A bench mixer for sample tubes needs a base that ties everything together. Positions are from the drive axis, in mm.
- Four motor pillars at (±30, ±55) and four tray legs at (±143, ±65), each on an M6 screw from below.
- Two upright posts, 21.8 across and up to 385 tall, at (±174, 0), on M8 screws from below. They must stand parallel.
- Four feet with M8 studs at (±170, ±70).
- A motor body 76 across hangs down through the middle.
- The housing takes M4 screws from below at x = 0 and ±120, y = -94 and 85. It covers 384 x 215.
- M3 screws from below at x = -134 and -57, y = ±37 hold the power supply. Its cover takes M4 screws from above at x = -159.5, y = ±35. The earth wire and cable ties screw on from above too.
- Shaking force: 555 N, 152 above the top face, turning at 2,500 rpm.
- At least 4.5 kg of ballast.
- Cooling air must get in and spilt liquid out, but no finger.
- 1,200 a year.

The ballast settles the material. A steel plate of 368 x 194 x 10 mm weighs 5.1 kg after its holes, and 10 mm also gives the feet's M8 threads enough depth. S235 is laser cut, down to the 9 mm holes. The smaller ones are too narrow to laser cleanly through 10 mm, so they are drilled, and tapped where threads are needed. Zinc plating comes last.

The motor passes through an 80 mm opening, 2 mm clear all round. Pillars and legs get 6.6 mm clearance holes.

Rolled plate isn't flat enough to set two tall posts parallel. Each post therefore stands on a 25 mm spot face, 0.5 mm deep, and both faces are milled in one set-up. The 9 mm screw holes leave the posts free to find their spacing before they are tightened.

Twelve more 9 mm holes, in two groups beside the motor, admit air and drain spills, and are too small for a finger. M4 threads for the earth screw, cable ties and supply cover, 3.4 mm holes for the supply's screws, and 4.5 mm holes for the housing's, complete the plate.

The model, in FreeCAD:

```python
"""Base plate."""

import FreeCAD as App
import Part
from FreeCAD import Vector

CASE_SCREWS = [(x, y) for x in (-120, 0, 120) for y in (-94, 85)]
BASE_W, BASE_FRONT, BASE_BACK, BASE_T = 368, -102, 92, 10
BASE_VENTS = [(x, y) for y in (-20, 0, 20) for x in (-105, -85, 85, 105)]  # air in, spills out, too small for a finger
BASE_OPENING, BASE_EARTH = 80, (85, 62)  # the motor hangs through the opening
POST_SEAT = (25, 0.5)  # spot faces in one plane keep the posts parallel
FEET = [(x, y) for x in (-170, 170) for y in (-70, 70)]
SUPPLY_AT = (-95.5, 0)
SUPPLY_HOLES = [(x, y) for x in (-37, 37) for y in (-38.5, 38.5)]
SUPPLY_SCREWS = [(SUPPLY_AT[0] - y, SUPPLY_AT[1] + x) for x, y in SUPPLY_HOLES]
COVER_W = 106
COVER_LEFT = SUPPLY_AT[0] - COVER_W / 2
COVER_SCREWS = [(COVER_LEFT - 11, y) for y in (-35, 35)]
BASE_TIES = [(0, 69), (58, 5)]
PILLARS = [(x, y) for x in (-30, 30) for y in (-55, 55)]
LEGS = [(x, y) for x in (-143, 143) for y in (-65, 65)]
POST_X = 174
POSTS = [(-POST_X, 0), (POST_X, 0)]
CLEAR = {3: 3.4, 4: 4.5, 5: 5.5, 6: 6.6, 8: 9}

base = Part.makeBox(BASE_W, BASE_BACK - BASE_FRONT, BASE_T, Vector(-BASE_W / 2, BASE_FRONT, 0))
base = base.makeFillet(6, [e for e in base.Edges if e.BoundBox.ZLength > BASE_T / 2])

holes = []
for d, places in ((BASE_OPENING, [(0, 0)]), (8, FEET), (CLEAR[8], POSTS + BASE_VENTS), (CLEAR[6], LEGS + PILLARS),
                  (CLEAR[4], CASE_SCREWS), (4, [BASE_EARTH, *BASE_TIES, *COVER_SCREWS]), (CLEAR[3], SUPPLY_SCREWS)):
    for x, y in places:
        holes.append(Part.makeCylinder(d / 2, BASE_T + 2, Vector(x, y, -1)))
base = base.cut(holes)

seats = [Part.makeCylinder(POST_SEAT[0] / 2, POST_SEAT[1] + 1, Vector(x, y, BASE_T - POST_SEAT[1])) for x, y in POSTS]
base = base.cut(seats)

result = base
Part.show(result)
```
